Each finger of a robot's gripper hangs on a swinging link, which a sliding nut drives. Design that link.

Datum: the pivot in the palm; x toward the finger, in mm.

- Pivots: 4 mm pins at x 0 and x 90, fixed in palm and finger. Both of those are 37 wide; the pins are 50 long.
- Drive: the nut's 4 mm pin, also 50 long, slides parallel to the gripper's axis on a line 17 from the pivot. It moves 11 each way from the point abreast of the pivot.
- Swing: from 3.7 degrees inward to 62.5 outward.
- Force: up to 950 N from the nut's pin, along its travel.
- A second link, 12 wide, moves in the middle on the nut's side, no nearer than 5 to the line between the pivots.
- Grit, rain. 120 a year.

Palm and finger fill the middle, so the link becomes two cheeks that straddle them, joined by a 3 mm web on the side away from the nut. Each cheek is 5.2 mm thick and has 0.3 mm of play. The web is cut away near both pivots, where palm and finger swing through.

A short crank on each cheek has an open slot, 4.1 mm wide, for the nut's pin. It stands at 119.4 degrees to the link, so the pin sits square to it at mid-swing and the leverage is equal at both ends. The slot's prongs are the weak point. At the end of travel each cheek takes 567 N, 4.3 mm out on a prong 3.45 x 5.2 mm: 236 MPa. That is about the yield of 6061, so I use 7075-T6.

The link is milled from one block, and the 4.05 mm pivot holes are reamed through both cheeks in line. Holes in cheeks and web save mass.

The part in FreeCAD (millimetres):

```python
"""Outer link."""

import math
import FreeCAD as App
import Part
from FreeCAD import Vector

PALM_Z = 18.5
FINGER_LINK = 90
FINGER_RANGE = (-3.7, 62.5)
LINK_Z = 24
DOWEL_SLIP = 4.05
X, Y, Z = Vector(1, 0, 0), Vector(0, 1, 0), Vector(0, 0, 1)


def block(x0, x1, y0, y1, z0, z1):
    return Part.makeBox(x1 - x0, y1 - y0, z1 - z0, Vector(x0, y0, z0))


def rounded(box, r, axis):
    """A box with its four edges along axis rounded."""
    return box.makeFillet(r, [e for e in box.Edges if e.tangentAt(e.FirstParameter).cross(axis).Length < 1e-6])


def slot(a, b, width):
    """A slot along x, round at a and square at b, through the link."""
    r = width / 2
    start, end = Vector(a, -r, -LINK_Z), Vector(a, r, -LINK_Z)
    far_end, far_start = Vector(b, r, -LINK_Z), Vector(b, -r, -LINK_Z)
    wire = Part.Wire([
        Part.Arc(start, Vector(a - r, 0, -LINK_Z), end).toShape(),
        Part.LineSegment(end, far_end).toShape(),
        Part.LineSegment(far_end, far_start).toShape(),
        Part.LineSegment(far_start, start).toShape(),
    ])
    return Part.Face(wire).extrude(Vector(0, 0, 2 * LINK_Z))


def blended(shape, r, corners):
    """An outline with its inside corners rounded, as a cutter leaves them."""
    return shape.makeFillet(r, [e for e in shape.Edges if any((e.CenterOfMass - c).Length < 0.01 for c in corners)])


def bore(d, low, high, points):
    return [Part.makeCylinder(d / 2, high - low, Vector(x, y, low), Z) for x, y in points]


CRANK_ANGLE = -90 - sum(FINGER_RANGE) / 2

crank, cheek = App.Rotation(Z, CRANK_ANGLE), PALM_Z + 0.3
body = rounded(block(-7, FINGER_LINK + 7, -7, 9, -LINK_Z, LINK_Z), 7, Z)
arm = rounded(block(0, 21.5, -5.5, 5.5, -LINK_Z, LINK_Z), 1, Z)
link = body.fuse(arm.rotated(Vector(), Z, CRANK_ANGLE)).removeSplitter()

# The arm's sides meet the round end of the body and its flat underside
angle = math.radians(CRANK_ANGLE)
corners = [
    crank.multVec(Vector(math.sqrt(7 ** 2 - 5.5 ** 2), -5.5, 0)),
    crank.multVec(Vector((-7 - 5.5 * math.cos(angle)) / math.sin(angle), 5.5, 0)),
]
link = blended(link, 3.2, corners)

link = link.cut(block(-30, FINGER_LINK + 30, -30, 6, -cheek, cheek))
for x0, x1 in [(-30, 10), (FINGER_LINK - 10, FINGER_LINK + 30)]:
    link = link.cut(rounded(block(x0, x1, 6, 9, -cheek, cheek), 3.2, Y))
link = link.cut(slot(16, 26, 4.1).rotated(Vector(), Z, CRANK_ANGLE))

holes = bore(DOWEL_SLIP, -LINK_Z, LINK_Z, [(0, 0), (FINGER_LINK, 0)])
holes += bore(6, -LINK_Z, LINK_Z, [(x, 0) for x in (20, 37, 53, 70)])
holes += [Part.makeCylinder(9 / 2, 4, Vector(x, 5, z), Y) for x in (22, 45, 68) for z in (-9, 9)]
for hole in holes:
    link = link.cut(hole)

result = link.removeSplitter()
Part.show(result)
```
